This part closes the top of a hydraulic oil tank whose walls measure 560 × 440 mm outside, but for one long wall, 8 thick, that runs on 5 past each end, and it is never opened, since the tank is cleaned through a cover in its wall. It carries a return filter with a 30 mm spigot and two M6 screws 90 apart, whose 96 mm can hangs beside one short end of the tank with its axis 115 from the spigot, and a breather with a 48 mm spigot and six M5 screws on a 71 mm circle; a return tube of 32 mm bore hangs below the filter's port. Oil returns at up to 60 l/min without pressure in the tank, and 20 are needed a year.

Since nobody opens it, the lid can be welded on, which saves a gasket and a flange. It is laser-cut from 6 mm S235 and measures 570 × 450, so it overlaps the 560 × 440 by 5 all round and leaves a ledge for the fillet weld. Only at the two ends of the 570 long wall is it about flush, and there the weld must run on across the 8 mm seam without a ledge, to keep the tank tight.

The thickness comes from the screws. It gives M6 and M5 full threads in the plate, with no welded nuts.

The filter's port is 32 mm, the same as the return tube's bore, and lies 235 lengthwise from the lid's centre. That puts the can's axis at 350, so its side clears the lid's edge by 17 and it can be unscrewed downward. The breather has a 52 mm hole, 2 clear around its spigot.

The model, in FreeCAD:

```python
"""Tank lid."""

import math
import FreeCAD as App
import Part
from FreeCAD import Vector


def series(first, pitch, count):
    return [first + k * pitch for k in range(count)]


def polar(radius, angle):
    return (radius * math.cos(math.radians(angle)), radius * math.sin(math.radians(angle)))


def ring(radius, count, first=0):
    return [polar(radius, a) for a in series(first, 360 / count, count)]


TANK = (560, 440, 280)
FILTER_AT = (-235, -120)
BREATHER_AT = (130, -160)
TANK_LID = 6
FILLER_HOLES = ring(35.5, 6)


def about(centre, points):
    return [(centre[0] + u, centre[1] + v) for u, v in points]


FILTER_HOLES = [(0, -45), (0, 45)]
t = TANK_LID
length, width = TANK[0] + 10, TANK[1] + 10
holes = [(32, [FILTER_AT]), (6, about(FILTER_AT, FILTER_HOLES)), (52, [BREATHER_AT]), (5, about(BREATHER_AT, FILLER_HOLES))]

piece = Part.makeBox(length, width, t, Vector(-length / 2, -width / 2, 0))
corners = [e for e in piece.Edges if e.BoundBox.ZLength > t / 2]
piece = piece.makeFillet(10, corners)

cutters = [
    Part.makeCylinder(d / 2, t + 2, Vector(u, v, -1))
    for d, places in holes
    for u, v in places
]

result = piece.cut(cutters)
Part.show(result)
```
